This seal closes the place where a 5.6 mm round signal lead leaves a servo motor's encoder cover. It must keep out splashed coolant, with the frame near 100 °C. We need 20,000 a year.

The lead leaves square to a face 18 mm long and 22 mm wide, 25° off the motor's axis. Measure from the middle of its lower edge. The opening in it is 13.2 mm wide, runs from that edge up to 15.4 mm, and is open at the edge, where a flat gasket, square to that axis, closes it. The lead's centre is 8.5 mm up.

A clamp plate 2.4 mm thick comes to rest 1.2 mm above the face, on two side ribs 20.2 mm apart. Its hole for the lead tapers from 7.9 mm inside to 7.6 mm outside. Its two 2.2 mm screws stand 9 mm up and 8.8 mm to each side.

Two leaks have to be shut, round the opening and round the lead, and one piece of pressed NBR does both.

The pad is 1.5 mm thick, so the clamp squeezes it by 20% before its ribs touch the face. At 20 mm wide it fits between the ribs and overlaps the opening by 3.4 mm on each side, but by only 1 mm where the screws' notches cut in. That is the seal's narrowest place, and it lies right beside the screws, where the clamp is held down best. Its lower end follows the line of the cover's rim, so it butts on the gasket there and leaves no gap at the corner.

Round the lead stands a collar, 8 mm across at its foot and reaching 4 mm from the pad's underside, with a 5.4 mm hole that is 0.2 mm tight on the sheath. The clamp's tapered hole is smaller than the collar and presses it inwards as the screws are tightened.

The screws pass through notches open to the sides. The mould parts under the pad, and the collar's 1° taper lets it release.

The part in build123d (millimetres):

```python
"""Lead boot. Its pad lies between the clamp's ribs, and butts on the cover's gasket."""

import math
from build123d import *

CLEAR = {2: 2.4, 2.2: 2.4, 2.5: 2.9, 3: 3.4, 4: 4.5}  # clearance holes by screw size
BACK_Z = -125
GASKET_T, SQUEEZE = 1.5, 0.3  # the boot's pad and the cover's gasket, 50 Shore; clamp and cover seat on stops
COVER_Z = BACK_Z - GASKET_T + SQUEEZE
COVER_BACK_Z = -154
STOP_PLAY = 0.2  # of the seals round the stops
HOOD_W = 22
HOOD_SILL = 25.3  # where the lead's face begins
HOOD_ANGLE = 25
HOOD_FACE = 18
HOOD_BACK = 27.4
LEAD_AT = 8.5  # along the lead's face
CLAMP_W = HOOD_W - 0.2
CLAMP_STOP = (15, 0.8)  # a rib under each side: length, width
HOOD_CHEEK = 4.4
CLAMP_SCREW_Y = (HOOD_W - HOOD_CHEEK) / 2
BOOT_D, BOOT_OUT = 8, 4
SIGNAL_D = 5.6
LEAD_GRIP = 0.2  # the boot's hole is so much tighter than the lead


def lean(height, angle):
    return abs(height) * math.tan(math.radians(angle))


def corner(before, point, after):
    """Where the outline enters and leaves a corner (x, y) or (x, y, radius)."""
    here = Vector(point[:2])
    back, ahead = (Vector(before[:2]) - here).normalized(), (Vector(after[:2]) - here).normalized()
    reach = point[2] / math.tan(math.acos(back.dot(ahead)) / 2) if len(point) > 2 else 0
    return here + back * reach, here + ahead * reach


def outline(points):
    """A face through corners (x, y) or (x, y, radius)."""
    ends = [corner(points[k - 1], p, points[(k + 1) % len(points)]) for k, p in enumerate(points)]
    edges = []
    for (_, left), (enter, leave) in zip(ends[-1:] + ends, ends):
        edges.append(Edge.make_line(left, enter))
        if enter != leave:
            edges.append(Edge.make_tangent_arc(enter, enter - left, leave))
    face = Face(Wire(edges))
    return face if face.normal_at().Z > 0 else -face


def half_section(points):
    """Corners (r, z) in the plane that is revolved about z."""
    return Plane.XZ * outline(points)


def holes(points, d, start, end):
    """Plain holes along z in the piece that is being built."""
    with Locations([(*p, (start + end) / 2) for p in points]):
        Cylinder(d / 2, abs(end - start), mode=Mode.SUBTRACT)


def cone(at, d, start, end, angle, mode=Mode.ADD):
    """A boss or core pin along z that narrows from d at start."""
    add(Pos(*at) * Solid.revolve(half_section([(0, start), (d / 2, start), (d / 2 - lean(end - start, angle), end), (0, end)]), 360, Axis.Z), mode=mode)


ALONG = Vector(math.sin(math.radians(HOOD_ANGLE)), 0, -math.cos(math.radians(HOOD_ANGLE)))
OUTWARD = Vector(-ALONG.Z, 0, ALONG.X)
LEAD_FACE = Plane((HOOD_SILL, 0, COVER_Z), x_dir=ALONG, z_dir=OUTWARD)  # x runs up the slope, z the way the lead leaves
RIDGE = LEAD_FACE.origin + ALONG * HOOD_FACE
CLAMP_SCREWS = [(LEAD_AT + 0.5, side * CLAMP_SCREW_Y) for side in (-1, 1)]
BACK_SLOPE = math.degrees(math.atan2(RIDGE.X - HOOD_BACK, RIDGE.Z - COVER_BACK_Z))


def hood_layer(low, high, *edge):
    """Side view of a layer on the lead's face, whose ends carry on the cover's rim and its sloping back."""
    front, back = lambda h: lean(h, HOOD_ANGLE), lambda h: HOOD_FACE - lean(h, 90 - HOOD_ANGLE - BACK_SLOPE)
    return half_section([(front(low), low), (back(low), low), (back(high), high, *edge), (front(high), high, *edge)])


with BuildPart() as boot:
    extrude(hood_layer(0, GASKET_T), amount=(CLAMP_W - STOP_PLAY) / 2 - CLAMP_STOP[1], both=True)
    with BuildSketch():
        for x, y in CLAMP_SCREWS:
            SlotCenterPoint((x, 1.5 * y), (x, y), CLEAR[2.2])
    extrude(amount=GASKET_T, mode=Mode.SUBTRACT)
    cone((LEAD_AT, 0), BOOT_D, 0, BOOT_OUT, 1)
    holes([(LEAD_AT, 0)], SIGNAL_D - LEAD_GRIP, 0, BOOT_OUT)

result = boot.part
```
